The lid of a pipe bender's frame swings on one pin, and while the pipe bends the same pin carries the lid's pull.

- Steel block in the middle: 59 mm wide.
- Two lid arms, one on each side: 10 mm thick, centred 35 mm from the block's middle.
- Load: each arm pulls with up to 16.5 kN, square to the pin.
- The bores in block and arms will be made to suit the pin, up to 18 mm.
- An M6 set screw in the block, 20 mm from its middle, bears on the pin and keeps it from wandering. The arms turn on it.
- It must push in from one side at assembly and come out again for repair.
- Outdoor use; 2,000 a year.

Bending decides the diameter. From the block's face to an arm's middle is 5.5 mm, so each end of the pin sees 16,500 N × 5.5 mm = 91 Nm.

At 14 mm that is 340 MPa. Mild steel would yield, so the pin is 42CrMo4, good for about 650 MPa when tempered. At 12 mm the stress would be 535 MPa, and as there is room for 14 mm I don't go that near the limit.

The pin is turned and then ground to 13.96 mm, which slides into a reamed 14 mm bore and pushes out again. It has no head or step, so it goes in from either side. At 86 mm long it stands 3 mm out of each arm, and 1 mm chamfers help it through the bores. It is blackened and oiled against rust. Blackening alone hardly protects outdoors, so the pin needs fresh oil now and then.

CAD program (CadQuery, mm):

```python
"""Hinge pin."""

import cadquery as cq

HINGE_D = 14
HINGE_L = 86
HINGE_FIT = HINGE_D - 0.04

result = (
    cq.Workplane("XY")
    .circle(HINGE_FIT / 2)
    .extrude(HINGE_L)
    .faces("<Z or >Z")
    .edges()
    .chamfer(1)
)
```
